The guard round a robotic mower's blades rises and sinks with the cutting head and must let standing grass in but keep fingers and feet out. With the head at its top setting, measured from the lawn on the disc's axis, it is fixed under a motor housing at height 84 by four screws on radius 30, clears four bolt heads of 7 mm on radius 17.5, and clamps a rubber bead at radius 34.5; the blades sweep radius 90 with their undersides at 60, and their screws reach down to 57.2. Fixed walls stand 99 mm to either side and a floor at 88. It should stop a 3 g blade that breaks loose at 21 m/s; 30,000 a year.

A loose blade brings ½ × 0.003 × 21² = 0.66 J, and wet grass lies on the part all season. Glass-filled PP suits both the wet and the price; whether the rim holds the blade has to be tested.

The shape is a shallow bell of 97 mm radius, 2 mm clear of the fixed walls. Its rim comes down to 56, which is 4 mm below the blades and 1 mm below their screws, and it leaves the blade tips about 4 mm inside. The top is flat and 3 mm thick, so it bears evenly on the rubber bead; a 46 mm hole clears the bolt heads, and eight ribs stiffen it.

A closed rim would press the grass flat ahead of the blades. So the front has twenty-six slots, 5° apart and 10 mm high, 4.9 mm wide at the rim and 3.8 at the top. They widen downward, so the core draws without slides. Their width is set by a small child's finger, which is 5.6 to 8.6 mm thick, as the blades run only 7 mm behind the rim's outer face. Nineteen slots of 8.9 mm would let it through to them; into these, the round tip of the thinnest sinks 2.8 − √(2.8² − 2.45²) = 1.4 mm. The teeth between them are over 3 mm wide. The price is a quarter less opening for the grass, 127 mm along the rim instead of 169. Whether fingers stay out and enough grass comes in has to be tested.

CAD program (FreeCAD, mm):

```python
"""Blade shield."""

import math

import FreeCAD as App
import Part
from FreeCAD import Vector

wall = 3
rib = 1.8
lean = math.tan(math.radians(1.5))
fine_lean = math.tan(math.radians(0.7))
small_clear_d = 3.2
gear_bolt_r = 17.5
blade_z = 60
motor_bolt_r = gear_bolt_r
cup_z = 84
shield_screw_r = 30
shield_r, shield_z, shield_shoulder_z = 97, blade_z - 4, 71  # its rim runs 4 below the blades at every setting
comb_slots, comb_pitch, comb_gap, comb_z = 26, 5, 4, blade_z + 6  # 4.9 wide at the rim: a small child's finger is 5.6 or more

origin, up = Vector(0, 0, 0), Vector(0, 0, 1)


def polar(r, angle):
    return Vector(r * math.cos(math.radians(angle)), r * math.sin(math.radians(angle)), 0)


def flat(points, radii):
    """A polygon on the XZ plane; its corners are rounded by the radii."""
    corners = [Vector(x, 0, z) for x, z in points]
    pieces = []
    for i, (here, r) in enumerate(zip(corners, radii)):
        if not r:
            pieces.append((here,))
            continue
        a = (corners[i - 1] - here).normalize()
        b = (corners[(i + 1) % len(corners)] - here).normalize()
        half = a.getAngle(b) / 2
        middle = here + (a + b).normalize() * (r / math.sin(half) - r)
        pieces.append((here + a * (r / math.tan(half)), middle, here + b * (r / math.tan(half))))

    edges = []
    for i, piece in enumerate(pieces):
        edges.append(Part.LineSegment(pieces[i - 1][-1], piece[0]).toShape())
        if len(piece) == 3:
            edges.append(Part.Arc(*piece).toShape())
    return Part.Face(Part.Wire(edges))


def tapered(size, root, tip, slope=lean):
    """An oblong carried from its root to its tip, narrowing by the slope."""
    x, y, height = size[0] / 2, size[1] / 2, abs(tip - root)
    inset = slope * height
    # a wedge narrows along its own y, which is turned to point from root to tip
    wedge = Part.makeWedge(-x, 0, -y, inset - y, inset - x, x, height, y, y - inset, x - inset)
    wedge.Placement = App.Placement(Vector(0, 0, root), App.Rotation(Vector(1, 0, 0), 90 if tip > root else -90))
    return wedge


def bore(place, d, start, end):
    return Part.makeCylinder(d / 2, end - start, place + Vector(0, 0, start))


def web(a, b, root, tip, t=rib, slope=fine_lean):
    """A drafted rib between two places."""
    along = b - a
    angle = math.degrees(math.atan2(along.y, along.x))
    return tapered((along.Length, t), root, tip, slope).rotated(origin, up, angle).translated(a + along * 0.5)


def shield_screws():
    return [polar(shield_screw_r, angle) for angle in range(0, 360, 90)]


def comb():
    """Slots in the front of the shield's rim, which let the grass in and are too narrow for a child's finger."""
    slot = tapered((comb_gap + 1, 16), shield_z - 1, comb_z, slope=2 * lean).translated(Vector(0, -shield_r, 0))
    return [slot.rotated(origin, up, (k - (comb_slots - 1) / 2) * comb_pitch) for k in range(comb_slots)]


hole_r = motor_bolt_r + 5.5
profile = flat([(hole_r, cup_z), (shield_r - 14, cup_z), (shield_r - 0.4, shield_shoulder_z), (shield_r, shield_z), (shield_r - 2.7, shield_z),
                (shield_r - 3.3, shield_shoulder_z - 1.1), (shield_r - 15.3, cup_z - wall), (hole_r, cup_z - wall)],
               [0, 5, 3, 0, 0, 1.5, 3, 0])
shield = profile.revolve(origin, up, 360)
shield = shield.fuse([web(polar(shield_screw_r + 6, a), polar(shield_r - 13, a), cup_z - 1, cup_z - 6) for a in range(0, 360, 45)]).removeSplitter()
shield = shield.cut(comb() + [bore(place, small_clear_d, shield_z, cup_z) for place in shield_screws()]).removeSplitter()

result = shield
Part.show(result)
```
